Job: the swivel pin of a twin-wheel caster under a forklift's tail. It stands on the caster fork's top plate and turns in a bearing pair in the arm above.

Heights are from the upper face of the top plate:
- The top plate is 20 mm thick, with a 40.4 mm hole on the swivel axis. The pin becomes one with it.
- Two tapered bearings, 60 × 85 × 17 mm, at 5 to 22 and 28 to 45 mm. Their inner rings are pressed on from above, and the lower one needs a shoulder.
- A self-locking KM12 shaft nut (M60 × 2, 11 mm high) sets the bearings from 45 mm up. It needs no tab washer or keyway.
- Load: up to 10 kN upward from the wheels, 45 mm off the swivel axis.
- Floor dust and splashes; 200 a year.

The bearings fix the diameter, and the stress is low: 10 kN × 45 mm gives 72 MPa even in the 40 mm spigot. The material can therefore be chosen for welding. S355 bar does that and turns easily.

Everything is round about one axis, so it is a turned piece. A 40 mm spigot locates it in the top plate and ends 6 mm short of the underside, which leaves a recess for a ring weld from below. Above it a 70 mm collar, 5 mm high, is the lower bearing's shoulder. The seat measures 60.02 mm for a press fit. The M60 thread is no larger than the seat, so both inner rings pass over it. A 57 mm relief, 4 mm wide, lets the threading tool run out below the thread's root. The thread is 14 mm long, 3 mm more than the nut.

The model, in CadQuery:

```python
"""Caster kingpin."""

import cadquery as cq

TIGHT = 0.02
SPIGOT_D = 40
CASTER_TOP_Z = 225
CASTER_TOP_T = 20
SWIVEL_BEARING = (60, 85, 17, 17, 14)
SWIVEL_BEARING_ZS = (250, 273)

SWIVEL_NUT_Z = SWIVEL_BEARING_ZS[1] + SWIVEL_BEARING[2]


def make_caster_kingpin():
    """From the caster top's upper face; M60 x 2 for a KM12 locknut."""
    r = (SWIVEL_BEARING[0] + TIGHT) / 2
    collar = SWIVEL_BEARING_ZS[0] - CASTER_TOP_Z - CASTER_TOP_T
    nut = SWIVEL_NUT_Z - CASTER_TOP_Z - CASTER_TOP_T
    return (
        cq.Workplane("XZ")
        .polyline([
            (0, 6 - CASTER_TOP_T), (SPIGOT_D / 2, 6 - CASTER_TOP_T), (SPIGOT_D / 2, 0),
            (35, 0), (35, collar), (r, collar), (r, nut - 4), (28.5, nut - 4),
            (28.5, nut), (30, nut), (30, nut + 14), (0, nut + 14),
        ])
        .close()
        .revolve(360, (0, 0, 0), (0, 1, 0))
        .edges(cq.selectors.RadiusNthSelector(-1)).edges(">Z").chamfer(0.5)
        .faces("<Z").edges().chamfer(1)
        .faces(">Z").edges().chamfer(1.5)
    )


result = make_caster_kingpin()
```
